Design the body of a door closer, which holds its oil, springs and moving parts on the leaf. Datum: x from the pressure end, y from mid-height, z from the leaf.

- Piston Ø29.96 on y 0, z 19, between x 23 and 122.5; springs Ø29.2 behind.
- Plugs, outer faces at x 0 and 225: M33 × 1.5, heads Ø35 × 4.5.
- Spindle caps at x 72.5, outer faces at y ±28: M22 × 1, heads Ø24 × 5.5.
- Spring plate Ø31.2, 6 mm lug at radius 13.9, stopping at x 195.
- Valve screws at y 22, x 23 and 125: flange Ø9.8, kept in by a 10 mm snap ring, seal Ø7, M6, needle Ø4.
- Relief balls Ø4: 90 bar at the pressure end, 50 at the other.
- Sliding cover 57.1 × 0.76; four 5 mm countersunk leaf screws.

End rooms drain through their valves to the piston's slot at x 80; the spring room also drains freely until the piston passes x 109. Over the door's last 15 degrees, once the slot's pressure end is back at x 40, oil must also slip past the piston's head, so that the door speeds up and latches. 100,000 a year.

One section can run the whole length, so the body is sawn from an extruded 6063-T6 profile, 60 × 40 mm, that already has the cover's rails and a 3 mm oil gallery. Seats, valve wells and passages are milled and drilled. The 30 mm cylinder is fine-bored last, which clears the ports' burrs and leaves the piston 0.04 mm of play.

Beyond x 130, out of the piston's reach, the bore widens to 30.2 mm. Passages end in 3.94 mm seats for pressed 4 mm balls. Relief throats of 2.5 and 3.4 mm put 44 and 45 N on their balls, so one spring suits both.

The most stressed wall is 1.35 mm thick, between a plug's seat and the hollows in the fixing face: 9 × 35 / (2 × 1.35) = 117 MPa. Thinner still, 0.83 mm, is a spot between the end of the pressure plug's thread and the relief ball's room, but it spans no more than the room's 4.4 mm: as a clamped disc, 0.75 × 9 × (2.2 / 0.83)² = 47 MPa. The lug's keyway reaches radius 17.0, inside the seat's 17.5, so it leaves the wall that the plug's seal runs on whole.

CAD program (FreeCAD, mm):

```python
"""Housing."""

import FreeCAD as App
import Part
from FreeCAD import Vector
from math import cos, radians, sin, sqrt, tan

LENGTH, HEIGHT, DEPTH = 225, 60, 40
AXIS_Z, SPINDLE_X = 19, 72.5
RAIL, RAIL_WALL, LIP, DECK = 2.2, 1.2, 1, 37.8
BEAD_W, BEAD_H, BEAD_RAMP = 6, 0.7, 8  # bows the cover against the lips, and is ramped down at both ends
HOLLOW_YS, HOLLOW_H = (7, 13), 1.5  # the fixing face stands on three ribs
BORE, BORE_X, LEAD_ANGLE = 30, 24.5, 30  # a cone leads the piston ring in behind the first ports
SPRING_ROOM, BORE_END = 30.2, 130  # beyond the piston's reach the bore is wider
ROW_Y = 22  # valves and fixing holes lie in this row, outside the gallery
GALLERY_Y, GALLERY_Z, GALLERY, PORT = 16, 5, 3, 3
FIXING_X, FIXING_D, FIXING_HEAD = 8, 5.5, 10.5  # for 5 mm countersunk screws
VALVE_XS, VALVE_PORT_Z = (23, 125), 12  # closing speed, backcheck
RETURN_X, FREE_X = 80, 107.5  # ports to the window and the spring room; backcheck starts as the piston covers the second
FILL_X, PORT_END_Y = 24, 5
STOPPER_DRILL = 3.7
STOPPER_SEAT = 3.94
STOPPER_IN = 2.1
LATCH_X, LATCH_DEPTH, LATCH_D, LATCH_RUN_OUT = 39, 0.25, 9.525, 3.048
SEAT_LEAD = 0.4
PLUG_SEAT, PLUG_THREAD, PLUG_PITCH = 35, 33, 1.5
PLUG_L = 13
PLUG_HEAD = 4.5
PLUG_TAPPED = 15.5
CAP_SEAT = 24
CAP_THREAD = 22
CAP_Y = 28
CAP_HEAD = 5.5
CAP_ANGLE = -20
EDGE = 0.3
ADJUST = 13
PLATE_T = 3.5
KEY_AT = (9.8, -9.8)
KEYWAY_D = 6.35
COLLAR_T = 3
COLLAR_SUNK = 2.5
SNAP_WIRE = 0.8
VALVE_SEAT = 7
VALVE_THREAD = 6
VALVE_THROAT = 4
VALVE_TURNS = 3
VALVE_L = 27.5
VALVE_ROOT = 3.98
VALVE_CONE = 4
VALVE_MOUTH = 10
FLANGE_D = 9.8
VALVE_MOUTH_Z, VALVE_STEP_Z, VALVE_TAPPED_Z, VALVE_FLOOR_Z, RETAINER_GROOVE = 30.8, 23, 14.5, 10, 0.9
RELIEF_XS = (16.5, 140)
RELIEF_THROATS = (2.5, 3.4)
RELIEF_Y = 13.5
RELIEF_ROOM = 4.4
RELIEF_BALL = 4
RELIEF_PLUG, RELIEF_DRILL, RELIEF_SEAT, RELIEF_PLUG_IN, RELIEF_END_Y = 5, 4.7, 4.97, 2.6, 6.5
POINT = 1 / tan(radians(59))  # length of a drill's point per mm of radius


def polygon_face(points):
    return Part.Face(Part.makePolygon([*points, points[0]]))


def placed(shape, placement):
    shape = shape.copy()
    shape.Placement = placement
    return shape


def frame(origin, x_dir, normal):
    return App.Placement(Vector(*origin), App.Rotation(Vector(*x_dir), Vector(), Vector(*normal), "ZXY"))


def turned(contour):
    """A solid of revolution about z, from (diameter, z) corners."""
    corners = [(0, contour[0][1]), *[(d / 2, z) for d, z in contour if d], (0, contour[-1][1])]
    return polygon_face([Vector(x, 0, z) for x, z in corners]).revolve(Vector(0, 0, 0), Vector(0, 0, 1), 360)


def drilled(hole):
    """The room of a drilled hole, with its point and its thread."""
    d, depth = hole.get("ream", hole["d"]), hole["depth"]
    mouth = [(d, 0)]
    if "tap" in hole:
        mouth = [(hole["tap"], 0), (hole["tap"], hole["tap_depth"]), (d, hole["tap_depth"])]
    if "countersink" in hole:
        mouth[:1] = [(hole["countersink"], 0), (mouth[0][0], (hole["countersink"] - mouth[0][0]) / 2)]
    bottom = dict.fromkeys([(d, depth), (hole["d"], depth), (0, depth + POINT * hole["d"] / 2)])
    along = App.Rotation(Vector(0, 0, 1), Vector(*hole["along"]))
    return placed(turned([*mouth, *bottom]), App.Placement(Vector(*hole["at"]), along))


def seated(ball, room, throat):
    """How far a ball's centre lies before the end of a drilled room when it shuts the throat."""
    return sqrt(ball ** 2 - throat ** 2) / 2 - POINT * (room - throat) / 2


def port(x, z, end_y, side=1):
    """Where a cross passage starts in a side face, its direction and its depth."""
    return (x, side * HEIGHT / 2, z), (0, -side, 0), HEIGHT / 2 - end_y


UP, DOWN = (0, 0, 1), (0, 0, -1)
PORTS = [port(x, z, end_y) for x in VALVE_XS for z, end_y in ((VALVE_PORT_Z, BORE / 2 - PORT), (GALLERY_Z, GALLERY_Y))]
PORTS += [port(x, GALLERY_Z, PORT_END_Y, side) for x, side in ((FREE_X, 1), (FILL_X, -1), (RETURN_X, 1))]
STOPPERS = [((0, GALLERY_Y, GALLERY_Z), (1, 0, 0)), ((LENGTH, GALLERY_Y, GALLERY_Z), (-1, 0, 0))] + [p[:2] for p in PORTS]
HOUSING_HOLES = [
    *[{"at": (x, y, DECK), "along": DOWN, "d": FIXING_D, "depth": DECK + 1, "countersink": FIXING_HEAD}
      for x in (FIXING_X, LENGTH - FIXING_X) for y in (-ROW_Y, ROW_Y)],
    *[{"at": at, "along": along, "d": STOPPER_DRILL, "depth": STOPPER_IN + 2, "ream": STOPPER_SEAT} for at, along in STOPPERS],
    *[{"at": at, "along": along, "d": PORT, "depth": depth} for at, along, depth in PORTS],
    *[{"at": (x, HEIGHT / 2, GALLERY_Z), "along": (0, -1, 0), **size} for x, throat in zip(RELIEF_XS, RELIEF_THROATS) for size in (
        {"d": RELIEF_DRILL, "depth": RELIEF_PLUG_IN + seated(RELIEF_PLUG, RELIEF_DRILL, RELIEF_ROOM), "ream": RELIEF_SEAT},
        {"d": RELIEF_ROOM, "depth": HEIGHT / 2 - RELIEF_Y + seated(RELIEF_BALL, RELIEF_ROOM, throat)},
        {"d": throat, "depth": HEIGHT / 2 - RELIEF_END_Y})],
]
VALVE_WELL = [{"d": VALVE_SEAT - 0.2, "depth": DECK - VALVE_STEP_Z, "ream": VALVE_SEAT},
              {"d": VALVE_THREAD - 1, "depth": DECK - VALVE_FLOOR_Z, "tap": VALVE_THREAD, "tap_depth": DECK - VALVE_TAPPED_Z},
              {"d": VALVE_THROAT - 0.2, "depth": DECK - GALLERY_Z, "ream": VALVE_THROAT}]
THROAT_Z = VALVE_FLOOR_Z - POINT * (VALVE_THREAD - 1 - VALVE_THROAT) / 2
VALVE_SHUT = THROAT_Z + VALVE_L - VALVE_CONE - (VALVE_THROAT - VALVE_ROOT) / 2  # the flange's top, with the shoulder seated
RETAINER_Z = VALVE_SHUT + VALVE_TURNS + SNAP_WIRE / sqrt(2) - EDGE - (VALVE_MOUTH - FLANGE_D) / 2  # it meets the flange's chamfer
PLUG_CORE, STEM_L = PLUG_THREAD - PLUG_PITCH, PLUG_L - COLLAR_SUNK
COLLAR_Z = STEM_L + COLLAR_T
PLATE_ROOM = COLLAR_Z + ADJUST + PLATE_T
LEAD = 1 / tan(radians(LEAD_ANGLE))  # length of a lead-in per mm of radius
CAP_FLOOR = HEIGHT / 2 - CAP_Y + CAP_HEAD


def housing_section():
    edge, lip = HEIGHT / 2, DEPTH - LIP
    near, far = HOLLOW_YS
    half = [(near - HOLLOW_H, 0), (near, HOLLOW_H), (far - HOLLOW_H, HOLLOW_H), (far, 0), (edge, 0), (edge, DEPTH),
            (edge - RAIL, DEPTH), (edge - RAIL, lip), (edge - RAIL_WALL, lip),
            (edge - RAIL_WALL, DECK), (BEAD_W / 2 + 1, DECK), (BEAD_W / 2, DECK + BEAD_H)]
    return half + [(-y, z) for y, z in reversed(half)]


def seat_contour(d, floor, thread, tapped):
    return [(d + 2 * SEAT_LEAD, 0), (d, LEAD * SEAT_LEAD), (d, floor), (thread, floor), (thread, tapped)]


def latching_groove():
    groove = Part.makeCylinder(
        LATCH_D / 2, LATCH_X + LATCH_RUN_OUT - BORE_X, Vector(LATCH_D / 2 - BORE / 2 - LATCH_DEPTH, 0, BORE_X))
    end = max(groove.Edges, key=lambda edge: edge.CenterOfMass.z)
    return groove.makeFillet(LATCH_RUN_OUT, [end])


def valve_well():
    """The room of a valve screw, from the deck down along z."""
    mouth, groove = DECK - VALVE_MOUTH_Z, DECK - RETAINER_Z - RETAINER_GROOVE / 2
    well = turned(
        [(VALVE_MOUTH, 0), (VALVE_MOUTH, mouth), (VALVE_SEAT + 2 * SEAT_LEAD, mouth), (VALVE_SEAT, mouth + LEAD * SEAT_LEAD)])
    well = well.fuse(turned([(VALVE_MOUTH + SNAP_WIRE, groove), (VALVE_MOUTH + SNAP_WIRE, groove + RETAINER_GROOVE)]))
    for step in VALVE_WELL:
        well = well.fuse(drilled({"at": (0, 0, 0), "along": UP, **step}))
    return well.removeSplitter()


def heading(angle):
    return cos(radians(angle)), 0, sin(radians(angle))


ENDS = [frame((x, 0, AXIS_Z), (0, 1, 0), (inward, 0, 0)) for x, inward in ((0, 1), (LENGTH, -1))]
SIDES = [frame((SPINDLE_X, side * HEIGHT / 2, AXIS_Z), heading(CAP_ANGLE), (0, -side, 0)) for side in (-1, 1)]

plug_seat = seat_contour(PLUG_SEAT, PLUG_HEAD, PLUG_THREAD, PLUG_TAPPED) + [(PLUG_CORE, PLUG_TAPPED)]
cap_seat = turned(seat_contour(CAP_SEAT, CAP_FLOOR, CAP_THREAD, HEIGHT / 2))
pressure_room = turned(plug_seat + [(PLUG_CORE, BORE_X), (BORE, BORE_X + LEAD * (PLUG_CORE - BORE) / 2)])
spring_room = turned(plug_seat + [(PLUG_CORE, PLATE_ROOM), (SPRING_ROOM, PLATE_ROOM), (SPRING_ROOM, LENGTH - BORE_END)])
keyway = turned([(KEYWAY_D, 0), (KEYWAY_D, PLATE_ROOM)])

housing = polygon_face([Vector(0, y, z) for y, z in housing_section()]).extrude(Vector(LENGTH, 0, 0))
for y, z, d in ((0, AXIS_Z, BORE), (GALLERY_Y, GALLERY_Z, GALLERY)):
    passage = Part.makeCylinder(d / 2, LENGTH)
    housing = housing.cut(placed(passage, App.Placement(Vector(0, y, z), ENDS[0].Rotation)))

# the bead's ramps
ramp = polygon_face([
    Vector(0, -BEAD_W, DECK), Vector(BEAD_RAMP, -BEAD_W, DECK + BEAD_H), Vector(0, -BEAD_W, DECK + BEAD_H),
]).extrude(Vector(0, 2 * BEAD_W, 0))
housing = housing.cut(ramp).cut(ramp.mirror(Vector(LENGTH / 2, 0, 0), Vector(1, 0, 0)))

rooms = [placed(pressure_room, ENDS[0]), placed(latching_groove(), ENDS[0]), placed(spring_room, ENDS[1])]
rooms += [placed(keyway, ENDS[1].multiply(App.Placement(Vector(*KEY_AT, 0), App.Rotation())))]
rooms += [placed(cap_seat, side) for side in SIDES]
rooms += [placed(valve_well(), App.Placement(Vector(x, ROW_Y, DECK), App.Rotation(Vector(1, 0, 0), 180))) for x in VALVE_XS]
rooms += [drilled(hole) for hole in HOUSING_HOLES]
for room in rooms:
    housing = housing.cut(room)

result = housing.removeSplitter()
Part.show(result)
```
